Design the output shaft of a rover arm's wrist. The shaft stays with the forearm while the housing turns about it.

Positions along the axis, from the housing's gear end:
- The last planet gears end at 11.8 mm. Three 3 mm pins on a 15.6 mm circle carry them, fixed in the shaft.
- Two bearings, 25 × 32 × 4, stand at 14–18 and 43–47. A 25 × 0.5 nut, 2.5 mm thick, tightens them from the far side, over a spacer.
- A lip seal for a 24 mm shaft runs at 50.5–53. No dust may get past it, nor through the shaft.
- A 4 mm cross pin at 57.3 meets the end stops.
- The forearm's flange sits at 78: 10 mm pilot hole, six M3 screws and two 3 mm pins on a 17 mm circle. The screws are evenly spaced, one in line with the cross pin. Seen from the forearm, the two pins stand 30° and 210° anticlockwise from that screw.

Torque peaks at 9 N m. Grinding adds a tilting moment of 7.6 N m. Cold nights; four a year.

Everything lies on one axis, so I turn journals, thread and link flange in one set-up. Titanium follows the steel bearings closely as they cool, and is light.

A 27.1 mm collar at the gear end locates the first bearing. The 25 mm journal continues to the nut's thread, and the neck then drops to 24 mm for the seal. Between the bearings the shaft is waisted to 17 mm over a 9 mm bore. That section sees about 10 MPa from 9 N m of torque and 17 MPa from the tilting moment, so the metal is better left out.

The 9 mm bore from the gear end and the 7 mm bore from the link end do not meet. A 5 mm web between them stops dust.

Planet pins sit 6.8 mm deep in reamed holes, 0.02 mm under size. Two link pins share the 9 N m: 530 N each across 17 mm. A 9.96 mm pilot centres the forearm.

CAD program (build123d, mm):

```python
"""Wrist shaft. Output shaft of wrist or turret; its inner end carries the last planets."""

from math import cos, radians, sin
from types import SimpleNamespace as Sizes
from build123d import *

FIT = 0.04
LEAD = 0.3
PITCH = {1.6: 0.35, 2: 0.4, 2.5: 0.45, 3: 0.5, 4: 0.7, 5: 0.8, 6: 1.0}
TIGHT = 0.02
PIN = 3  # hardened pins, in pairs: each pair carries its joint's peak torque even without the screws' friction
NUT_T = 2.5
PAIR = (30, 210)  # where the two pins stand on a bolt circle
PLANETARY = Sizes(module=0.4, sun=18, planet=21, ring=60, face=5, pin=3, pin_angle=15, first=-1.5, second=6.8, barrel=29, flange=41, pcd=34.5, hexagon=5,
                  backlash=0.01, play=0.03)  # of each gear, and of a planet on its pin: 0.45 degrees in all at the output, or 0.6 each way at a tool
WRIST = Sizes(od=38.5, waist=35, top=50.5, bearing=(25, 32, 4), first=14, gap=25, seal=(24, 29), end=78,
              flange=50.6, flange_pcd=46, flange_screws=(30, 150, 210, 330), drum=60, dog=4, entry=225, cover_screws=(30, 150), turns=3)
TURRET = Sizes(waist=36, top=31.5, bearing=(25, 32, 4), first=14, gap=3, seal=(24, 29), end=32,
               pilot=42, flange=58, flange_z=(8, 11), flange_pcd=52, collar=45.6, collar_z=24, flat=22, drum=60, drum_z=14.5, stop=2.5, stop_r=20.5,
               entry=90, cover_screws=(45, 135), way_r=24.5, turns=5)
NECK = Sizes(d=24, pcd=17, pilot=10, bore=7)  # link flange of elbow, wrist and turret
SPOOL = Sizes(floor=4, depth=24, skirt=2, wall=1, hub=31, eye=31.6, groove=13, cross_pin=6.8, lug=(16, 23), lug_high=4.5, entry_z=17.5)
UP = Vector(0, 0, 1)
DOWN = Vector(0, 0, -1)
X = Vector(1, 0, 0)
SIX = range(0, 360, 60)
THREE = range(0, 360, 120)
CUT = Mode.SUBTRACT


def polar(r, angle, z=0.0):
    return Vector(r * cos(radians(angle)), r * sin(radians(angle)), z)


def around(pcd, angles, z):
    return [polar(pcd / 2, a, z) for a in angles]


def lands(drive):
    """Shoulder diameters for the inner and the outer rings of a drive's bearings."""
    bore, outside, _ = drive.bearing
    return bore + 0.3 * (outside - bore), outside - 0.3 * (outside - bore)


def stack_top(drive):
    return drive.first + 2 * drive.bearing[2] + drive.gap


def profile(*corners):
    """Half section of a turned piece through (diameter, z); a third number chamfers that corner."""
    spots, points = [Vector(c[0] / 2, c[1]) for c in corners], []
    for k, corner in enumerate(corners):
        sides = (spots[k - 1], spots[(k + 1) % len(spots)])
        points += [spots[k] + (s - spots[k]).normalized() * corner[2] for s in sides] if len(corner) > 2 else [spots[k]]
    return Plane.XZ * Face(Wire.make_polygon(points))


def raise_(sketch, start, end, plane=Plane.XY, mode=Mode.ADD):
    extrude(plane.offset(start) * sketch, amount=end - start, dir=plane.z_dir, mode=mode)


def disc(d, start, end, at=(0, 0), plane=Plane.XY, mode=Mode.ADD):
    raise_(Pos(*tuple(at)[:2]) * Face(Wire.make_circle(d / 2)), start, end, plane, mode)


def mouths(points, way):
    """Places at the points, with z out of the face; no way means radially outward."""
    return [Plane(p, z_dir=way or Vector(p.X, p.Y)).location for p in map(Vector, points)]


def drill(points, way, d, depth):
    with Locations(*mouths(points, way)):
        Cylinder(d / 2, depth, align=(Align.CENTER, Align.CENTER, Align.MAX), mode=CUT)


def tap(points, way, m, depth):
    """Blind tapped holes: the thread, and the core hole that runs on below it."""
    drill(points, way, m, depth)
    drill(points, way, m - PITCH[m], depth + 2 * PITCH[m])


def neck_end(g, pilot):
    """The corners of a shaft's link flange, its pilot and its bore, which is blind so that no dust passes the seal."""
    tip, floor = g.end + pilot, stack_top(g) + 2
    return (NECK.d, g.end, 0.5), (NECK.pilot - FIT, g.end), (NECK.pilot - FIT, tip, LEAD), (NECK.bore, tip), (NECK.bore, floor), (0, floor)


def link_flange(g):
    tap(around(NECK.pcd, SIX, g.end), UP, 3, 6)
    if g is TURRET:
        drill(around(NECK.pcd, PAIR[:1], g.end), UP, 2, 4.5)
    else:
        drill(around(NECK.pcd, PAIR, g.end), UP, PIN - TIGHT, 6.1)


ORBIT = PLANETARY.module * (PLANETARY.sun + PLANETARY.planet)
PLANET_ANGLES = [a + PLANETARY.pin_angle for a in THREE]
g = WRIST

start, thread = PLANETARY.second + PLANETARY.face + 0.2, stack_top(g) + NUT_T + 0.2
with BuildPart() as p:
    revolve(profile((0, start), (lands(g)[0], start), (lands(g)[0], g.first), (g.bearing[0], g.first), (g.bearing[0], thread, LEAD), (NECK.d, thread),
                    *neck_end(g, 9 if g is WRIST else 3.5)), Axis.Z)
    disc(9, start, stack_top(g) - 3, mode=CUT)
    drill(around(ORBIT, PLANET_ANGLES, start), DOWN, PLANETARY.pin - TIGHT, 7.4)
    link_flange(g)
    if g is WRIST:
        low, high = g.first + 6, stack_top(g) - 6
        revolve(profile((17, low), (g.od, low), (g.od, high), (17, high)), Axis.Z, mode=CUT)
        drill([(NECK.d / 2, 0, g.top + SPOOL.cross_pin)], X, g.dog - TIGHT, NECK.d)

result = p.part
```
